Job: close one lined stator slot of a servo motor, so that no wire can reach the rotor or touch the tooth tips.

Sizes from the motor's axis:
- The slot's mouth is 2.4 mm wide and ends at radius 46.6 mm, under the tooth tips.
- Behind it a U-shaped liner, open toward the mouth, lies along the flanks. Its inner faces are 4.9 mm apart at radius 46.6 and open by 5 degrees each.
- The liner is 156 mm long and stands 3 mm out of the iron at both ends.
- The copper needs most of the room inside the liner: 51 mm2 of round wire in about 102 mm2.

The piece slides in endways together with the coils and is then varnished. The winding's thermal switches open at 155 C. The year's need is 72,000.

A flat strip would close the mouth but leave a seam at each edge, where a wire could creep past the liner to the iron. A shallow U closes the seams: its web lies under the tooth tips and its legs run 3.5 mm down inside the liner.

The web is 4.9 mm wide over a 2.4 mm mouth, so it bears on about 1.3 mm of tooth tip at each side and can't come out. The legs follow the liner's 5 degree flanks. Web and legs are 0.5 mm thick, which takes little room from the copper.

Like any constant section, it can be hot-formed as long channel in phenolic laminate and sawn. At 156 mm it is as long as the liner and covers the cuffs too. Its ageing at 155 C is still to be tested.

The model, in FreeCAD:

```python
"""Slot wedge."""

import math
import FreeCAD as App
import Part
from FreeCAD import Vector

SHEET, SHEETS = 0.5, 300
STACK = SHEET * SHEETS
SLOTS = 36
SLOT_ANGLE = 360 / SLOTS
TOOTH = 2.2
SLOT_TOP = 46.6
LINER, WEDGE, WEDGE_LAP, CUFF = 0.5, 0.5, 3.5, 3  # the wedge is a cap whose legs lap the liner


def tan(degrees):
    return math.tan(math.radians(degrees))


def outline(points):
    """A face through points (x, y)."""
    vertices = [Vector(x, y, 0) for x, y in points]
    return Part.Face(Part.makePolygon([*vertices, vertices[0]]))


def slot_half_width(x, inset=0):
    """The teeth have parallel flanks."""
    return x * tan(SLOT_ANGLE / 2) - (TOOTH / 2 + inset) / math.cos(math.radians(SLOT_ANGLE / 2))


def both_sides(points):
    return [*points, *[(x, -y) for x, y in reversed(points)]]


WEDGE_OUTSIDE = [(x, slot_half_width(x, LINER)) for x in (SLOT_TOP, SLOT_TOP + WEDGE_LAP)]
WEDGE_INSIDE = [(x, slot_half_width(x, LINER + WEDGE)) for x in (SLOT_TOP + WEDGE, SLOT_TOP + WEDGE_LAP)]

wedge = outline(both_sides([*WEDGE_OUTSIDE, *WEDGE_INSIDE[::-1]])).extrude(Vector(0, 0, STACK + 2 * CUFF))

result = wedge
Part.show(result)
```
